- Gives a 500 g sumo robot its grip on a smooth, painted ring. Grip decides the match.
- Datum: the wheel's axis and the middle of the hub's width.
- Hub: steel, 24 diameter, 20 wide. A groove 3 wide and 0.7 deep runs round its middle. Eight round-bottomed flutes, radius 2 and 1.3 deep, run from its inner end to just past the middle.
- The axle should ride about 16.5 above the floor.
- The wheel arch has a radius of 17.7, and the contest gauge ends 17.3 behind the axis.
- Torque: 0.29 N m at stall, in both directions. Load: up to 10 N.
- Users change it by hand, without glue.
- 400 a year, plus spares.

Soft silicone, 30 Shore A, is chosen for grip. It is pressed in a two-part mould that parts at the shoulder, so no flash line crosses the tread.

The sleeve is 33 across and 19 wide, half a millimetre inside the hub at each end. Its bore is 23.2, so it is stretched by 0.8 over the hub and holds without glue. Stretching adds 0.3 to the radius, which still leaves 0.9 to the arch and 0.5 to the gauge.

Friction alone might let so soft a sleeve creep. Eight ribs therefore lie in the hub's flutes. At stall they share about 290 / 11.4 = 25 N, or 3.2 N each on about 10 mm²: 0.3 MPa. They run from the middle to one end only, as the flutes do. A bead 2.4 wide sits in the hub's groove and keeps the tyre from walking off sideways. The user is meant to roll the old sleeve off and stretch a new one on. The ribs stand 1.1 high and the arch leaves 0.9, so the rubber has to squeeze past; this is to be tested.

CAD program (CadQuery, mm):

```python
"""Tyre. A sleeve, moulded smaller than the hub that it is stretched over."""

import cadquery as cq

PLAY = 0.2  # a side, between a rib and its flute
TYRE_D, TYRE_W, TYRE_R = 33, 19, 0.8  # as moulded, 30 Shore A
TYRE_STRETCH = 0.8
BEAD_W = 2.4
GROOVE_DEEP = 0.7
HUB_D = 24
FLUTES = 8
FLUTE_D = 4
FLUTE_DEEP = 1.3
FLUTE_R = HUB_D / 2 - FLUTE_DEEP + FLUTE_D / 2

sleeve = (
    cq.Workplane("XY")
    .cylinder(TYRE_W, TYRE_D / 2)
    .edges("%CIRCLE")
    .fillet(TYRE_R)
    .faces(">Z")
    .workplane()
    .hole(HUB_D - TYRE_STRETCH)
)

bead = (
    cq.Workplane("XY")
    .circle(HUB_D / 2)
    .circle((HUB_D - TYRE_STRETCH) / 2 - GROOVE_DEEP)
    .extrude(BEAD_W / 2, both=True)
)

ribs = (
    cq.Workplane("XY")
    .polarArray(FLUTE_R - TYRE_STRETCH / 2, 0, 360, FLUTES)
    .circle(FLUTE_D / 2 - PLAY)
    .extrude(-TYRE_W / 2)
)

result = sleeve.union(bead).union(ribs)
```
